The rule of our combination square is locked by a finger nut, and that nut is yours. It runs on an M5 × 0.8 bolt and bears on the end of a zinc sleeve, a flat face 11.3 mm across with a 6.6 mm hole. Take that face as the datum. The bolt's tail reaches 17 mm beyond it.

A compression spring sits round the bolt between the sleeve and the nut: 8 mm outside, 12 mm free, solid at about 2.25 mm. It must not go solid when the nut is tight.

The nut works in a window through a head 15 mm thick and must not stand proud of either side. The window leaves 13 mm from the axis on its tighter side and 29 mm along the bolt. Fingers give 0.2 to 0.4 N·m, and a hard grip 0.6 N·m, which makes up to 490 N of pull. Hands may be damp or dusty. Quantity: 60,000 a year.

The 15 mm head sets the diameter. At 14.5 mm the nut stays 0.25 mm below each side and is still large enough to turn: 0.4 N·m takes 0.4 / 0.0145 = 28 N at each fingertip.

I turn it from straight-knurled brass bar, with 40 grooves 0.3 mm deep, and chrome plate it against damp hands. Brass cuts and taps quickly, and the knurl comes with the bar.

A hub 10.5 mm across and 1.5 mm high lands wholly on the sleeve. An 8.5 mm pocket inside it, 3.2 mm deep, takes the spring with almost 1 mm to spare over its solid length. The remaining ring carries 490 N on 30 mm², or 16 MPa, which zinc bears easily.

The nut is 8.5 mm long overall. Between its countersinks 4.2 mm of thread is left, over five turns.

CAD program (FreeCAD, mm):

```python
"""Thumb nut. The hub bears on the sleeve at z = 0, and the spring lies in its pocket."""

from math import cos, degrees, radians, sin
import FreeCAD as App
import Part
from FreeCAD import Vector

BOLT_D = 5
NUT_D, NUT_L, NUT_CHAMFER, NUT_SINK, NUT_RIBS, KNURL_DEPTH = 14.5, 8.5, 0.6, 7, 40, 0.3
HUB_D, HUB_L, POCKET_D, POCKET_DEPTH, NUT_LEAD = 10.5, 1.5, 8.5, 3.2, 5.2


def knurl(d, ribs):
    """The outline of a straight knurl: flat crests with vee grooves between them."""
    pitch, half = 360 / ribs, degrees(KNURL_DEPTH / (d / 2))
    return [Vector(r * cos(radians(n * pitch + turn)), r * sin(radians(n * pitch + turn)), 0)
            for n in range(ribs) for r, turn in ((d / 2, -half), (d / 2 - KNURL_DEPTH, 0), (d / 2, half))]


def grip(d, length, ribs):
    """A ribbed prism that stands on z = 0."""
    points = knurl(d, ribs)
    outline = Part.makePolygon(points + [points[0]])
    return Part.Face(outline).extrude(Vector(0, 0, length))


# Two 45 degree cones chamfer the ends of the ribs; they meet well outside the knurl.
end_r = NUT_D / 2 - NUT_CHAMFER
half_l = (NUT_L - HUB_L) / 2
lower = Part.makeCone(end_r, end_r + half_l, half_l, Vector(0, 0, HUB_L))
upper = Part.makeCone(end_r + half_l, end_r, half_l, Vector(0, 0, HUB_L + half_l))

nut = lower.fuse(upper).common(grip(NUT_D, NUT_L, NUT_RIBS))
nut = nut.fuse(Part.makeCylinder(HUB_D / 2, HUB_L))
nut = nut.cut(Part.makeCylinder(POCKET_D / 2, POCKET_DEPTH))

# The bolt hole, countersunk at the top and at the floor of the pocket
sink_depth = (NUT_SINK - BOLT_D) / 2
lead_depth = (NUT_LEAD - BOLT_D) / 2
nut = nut.cut(Part.makeCylinder(BOLT_D / 2, NUT_L))
nut = nut.cut(Part.makeCone(BOLT_D / 2, NUT_SINK / 2, sink_depth, Vector(0, 0, NUT_L - sink_depth)))
nut = nut.cut(Part.makeCone(NUT_LEAD / 2, BOLT_D / 2, lead_depth, Vector(0, 0, POCKET_DEPTH)))

result = nut.removeSplitter()
Part.show(result)
```
